- Front of a small robot's head. It carries an ultrasonic ranger and gives the robot its face.
- Datum: the point midway between the ranger's two cans; x sideways, y up.
- Ranger, mounted behind: cans 16 across at x = ±13; board 45.5 × 20.5 with 1.8 holes at 41.6 × 17 centres.
- On the ranger's front a crystal 10.2 × 3.8 stands 3.4 high at y = 7.2. Four solder joints at 2.54 pitch stand out at y = −8.6.
- Below, the body's roof has its top at y = −19.6. It is 1.6 thick and has a slot 9 wide and 2.1 deep front to back.
- The ranger's pins hold the head down; this part keeps it upright.
- Load: the 12 g head, pulled off by hand to reach a socket.
- Number needed: 3,000 a year, for indoor use.

The load is tiny and the outline is free, so a routed blank of 1.6 FR4 does the job. It comes from the board house in black, needs no bending or painting, and slides into the 2.1 slot with 0.25 on each face.

The eye holes are 17, which leaves 0.5 round each can. The crystal and the solder joints would hold the ranger off the plate, so each has a window: 11 × 4.4 and 11 × 3.4. The ranger's board then lies flat, held by four M1.6 screws in 1.8 holes.

The outline is 61 wide with two ears. It narrows to a 12.6 neck and then to an 8.4 tab, which has 0.3 at each side in the roof's slot and ends 0.2 above the roof's underside. The neck's shoulders stop 1.6 above the roof, so the ranger's pins can seat fully. Inner corners have a 0.5 radius for the router.

The model, in CadQuery:

```python
"""Face plate. Drawn flat, the origin between the eyes."""

import math

import cadquery as cq

PCB = 1.6
ROUTER_R = 0.5
WING_Z = 94.4
EYE_Z = 115.6
EYE_X = 13
EYE_HOLE = 17
FACE_CLEAR = 1.8
FACE_SCREWS = (41.6, 17)
FACE_CROWN, EAR_ROOT, EAR_CREST, EAR_TOP = 14.7, (15.6, 13.5), (20, 15.6), (25.4, 15.4)
EAR_TIP, EAR_CHIN, EAR_NOTCH = (27.1, 14.1), (26.5, 12.7), (25.1, 11.9)
CHEEK, JAW, JOWL, CHIN, CHIN_MID = (30.7, 0.5), (28.4, -8), (23.3, -12.5), (17, -13.9), (11.5, -13.7)
NECK_X, NECK_TOP, NECK_FOOT, NECK_TAB = 6.3, -13.1, -18, 4.2
CRYSTAL_WINDOW, CRYSTAL_Z, PIN_WINDOW, PIN_Z = (11, 4.4, 1.6), 7.2, (11, 3.4, 0.8), -8.6

tab_end = WING_Z + 0.2 - EYE_Z

# The crown arc is level at the centre line
crown_drop = FACE_CROWN - EAR_ROOT[1]
crown_r = (EAR_ROOT[0] ** 2 + crown_drop**2) / (2 * crown_drop)
half_angle = math.asin(EAR_ROOT[0] / crown_r) / 2
crown_mid = (crown_r * math.sin(half_angle), FACE_CROWN - crown_r * (1 - math.cos(half_angle)))

half = (
    cq.Workplane("XY")
    .moveTo(0, FACE_CROWN)
    .threePointArc(crown_mid, EAR_ROOT)
    .threePointArc(EAR_CREST, EAR_TOP)
    .threePointArc(EAR_TIP, EAR_CHIN)
    .lineTo(*EAR_NOTCH)
    .threePointArc(CHEEK, JAW)
    .threePointArc(JOWL, CHIN)
    .threePointArc(CHIN_MID, (NECK_X, NECK_TOP))
    .lineTo(NECK_X, NECK_FOOT)
    .lineTo(NECK_TAB, NECK_FOOT)
    .lineTo(NECK_TAB, tab_end)
    .lineTo(0, tab_end)
    .close()
    .extrude(PCB)
)

corners = (EAR_ROOT, EAR_NOTCH, (NECK_X, NECK_TOP), (NECK_TAB, NECK_FOOT), (NECK_TAB, tab_end))
corner_edges = [
    half.edges("|Z").edges(cq.selectors.NearestToPointSelector((*corner, PCB / 2))).val()
    for corner in corners
]
half = half.newObject(corner_edges).fillet(ROUTER_R)


def window(width, height, radius, y):
    return cq.Workplane("XY", origin=(0, y, 0)).rect(width, height).extrude(PCB).edges("|Z").fillet(radius)


face = (
    half.mirror("YZ", union=True)
    .cut(window(*CRYSTAL_WINDOW, CRYSTAL_Z))
    .cut(window(*PIN_WINDOW, PIN_Z))
)
face = face.pushPoints([(-EYE_X, 0), (EYE_X, 0)]).circle(EYE_HOLE / 2).cutThruAll()
face = face.rarray(*FACE_SCREWS, 2, 2).circle(FACE_CLEAR / 2).cutThruAll()

result = face
```
